One of two toothed discs on a robot's free-running track wheel. Depths run outward from this disc's inner face; angles from a tooth groove at 0°.

- Belt: 12.7 mm pitch, 38 teeth to the wheel, cords 0.7 mm above the land. Belt teeth are 2.3 mm high and 4.4 mm wide at the tip, with 20° flanks.
- Hub: 46 mm across, ends at depth 2, with a 0.4 mm chamfer round that end. On a 38 mm circle, two 4 mm dowels at 90° and 270° reach depth 7.5, and four M3 screws at 45° and every 90° reach depth 8.
- Axle's end: M5 screw, head 9.5 mm, on a 20 mm washer at depth 1 to 2.2. It is driven from outside, and the washer must not fall out.
- Two M6 clamp screws behind the wheel, 34 mm from the axis, must be reached with a 5 mm key.
- The wheel takes 7,600 N in a drop, half on each disc.

Mud and water; 200 needed yearly.

Acetal does not rust, takes up little water and mills cleanly from 10 mm plate. A moulding tool would not pay at 200 a year.

Thirty-eight teeth put the cords at 76.8 mm radius, so the disc's is 76.1 mm. Grooves 3.05 mm deep leave room under the 2.3 mm belt teeth.

The hub sits in a 46 mm recess, 2 mm deep. The hub's chamfer leaves 1.6 mm of that to bear. Half the drop load presses there with 3,800 / (46 x 1.6) = 52 MPa, dowels not counted; acetal yields at about 65 MPa. A 22 mm relief holds the washer, and the 16 mm centre hole lets the screw's head through but not the washer.

Dowel holes are blind, so the dowels cannot work out. The screws enter brass inserts in 4 mm holes, because threads in acetal would wear.

Eight rounded windows, from 27 to 58 mm radius, let the key reach the clamps and mud fall out. The spokes between them are 15 mm wide. Round the centre hole the outer face is left plain: nothing is fastened there, and holes would end on the hub's face and only gather mud.

CAD program (CadQuery, mm):

```python
"""Idler outer disc."""

import math
import cadquery as cq

TOOTH_PITCH = 12.7
FLANK = 20
CORD_DEPTH = 0.7  # from the land between the teeth to the steel cords, which are not drawn
WHEEL_TEETH = 38
PITCH_R = WHEEL_TEETH * TOOTH_PITCH / (2 * math.pi)
DISC_R = PITCH_R - CORD_DEPTH
DISC_T, DISC_GAP = 10, 25
GROOVE_H, GROOVE_FLOOR, GROOVE_R, TIP_R = 3.05, 4.2, 2.1, 1
WINDOWS, WINDOW_APEX, WINDOW_BASE, WINDOW_R = 8, 20, 58, 4.5
SPOKE_ANGLE = 180 / WINDOWS
DISC_SCREWS, DISC_DOWELS = 4, 2  # the dowels are 19 teeth apart, so a disc fits only in phase
DOWEL_D, DOWEL_L, DOWEL_END, REAM_SHORT = 4, 40, 0.5, 0.6  # blind holes in both discs shut them in
DOWEL_HOLE = (DOWEL_L - DISC_GAP) / 2 + DOWEL_END
INSERT_D = 4
INSERT_HOLE_L = 6.5
DISC_RECESS = 2
IDLER_HOLE = 16
IDLER_HUB_D = 46
IDLER_BOLTS = (38, 2 * SPOKE_ANGLE)
IDLER_RELIEF = (22, 1)


def drill(body, points, d, depth):
    """A hole up from z = 0 at each point."""
    return body.pushPoints(points).circle(d / 2).cutBlind(depth)


def dowel_hole(body, points, d=DOWEL_D, depth=DOWEL_HOLE):
    """A blind reamed hole up from z = 0 at each point."""
    body = drill(body, points, d, depth)
    return drill(body, points, d - 0.2, depth + REAM_SHORT)


def edge_r(edge):
    """Distance of an upright edge from the axis."""
    return math.hypot(edge.Center().x, edge.Center().y)


def toothed_disc():
    floor, slope = DISC_R - GROOVE_H, math.tan(math.radians(FLANK))
    half = (WINDOW_BASE - WINDOW_APEX) * math.tan(math.radians(SPOKE_ANGLE))
    groove = (
        cq.Workplane("XY")
        .polyline([(0, -GROOVE_FLOOR / 2), (5, -GROOVE_FLOOR / 2 - 5 * slope), (5, GROOVE_FLOOR / 2 + 5 * slope), (0, GROOVE_FLOOR / 2)])
        .close()
        .extrude(DISC_T)
        .val()
    )
    window = (
        cq.Workplane("XY")
        .polyline([(WINDOW_APEX, 0), (WINDOW_BASE, -half), (WINDOW_BASE, half)])
        .close()
        .extrude(DISC_T)
        .edges("|Z")
        .fillet(WINDOW_R)
        .val()
    )
    grooves = cq.Workplane("XY").polarArray(floor, 0, 360, WHEEL_TEETH).eachpoint(lambda loc: groove.moved(loc))
    windows = cq.Workplane("XY").polarArray(0, 0, 360, WINDOWS).eachpoint(lambda loc: window.moved(loc))
    return (
        cq.Workplane("XY")
        .circle(DISC_R)
        .extrude(DISC_T)
        .cut(grooves)
        .edges("|Z")
        .filter(lambda e: edge_r(e) < floor + 1)
        .fillet(GROOVE_R)
        .edges("|Z")
        .filter(lambda e: edge_r(e) > DISC_R - 0.01)
        .fillet(TIP_R)
        .cut(windows)
    )


def on_circle(pcd, count, first):
    return [(pcd / 2 * math.cos(a), pcd / 2 * math.sin(a)) for a in (math.radians(first + 360 * k / count) for k in range(count))]


def disc_screws(bolts):
    return on_circle(bolts[0], DISC_SCREWS, bolts[1])


def disc_dowels(bolts):
    return on_circle(bolts[0], DISC_DOWELS, bolts[1] + 180 / DISC_SCREWS)


def outer_disc(bore, seat, bolts):
    """The hub bears on z = seat."""
    disc = drill(toothed_disc(), [(0, 0)], bore, DISC_T)
    disc = drill(disc, disc_screws(bolts), INSERT_D, seat + INSERT_HOLE_L)
    return dowel_hole(disc, disc_dowels(bolts))


disc = outer_disc(IDLER_HOLE, DISC_RECESS, IDLER_BOLTS)
disc = drill(disc, [(0, 0)], IDLER_HUB_D, DISC_RECESS)
disc = drill(disc, [(0, 0)], IDLER_RELIEF[0], DISC_RECESS + IDLER_RELIEF[1])

result = disc
```
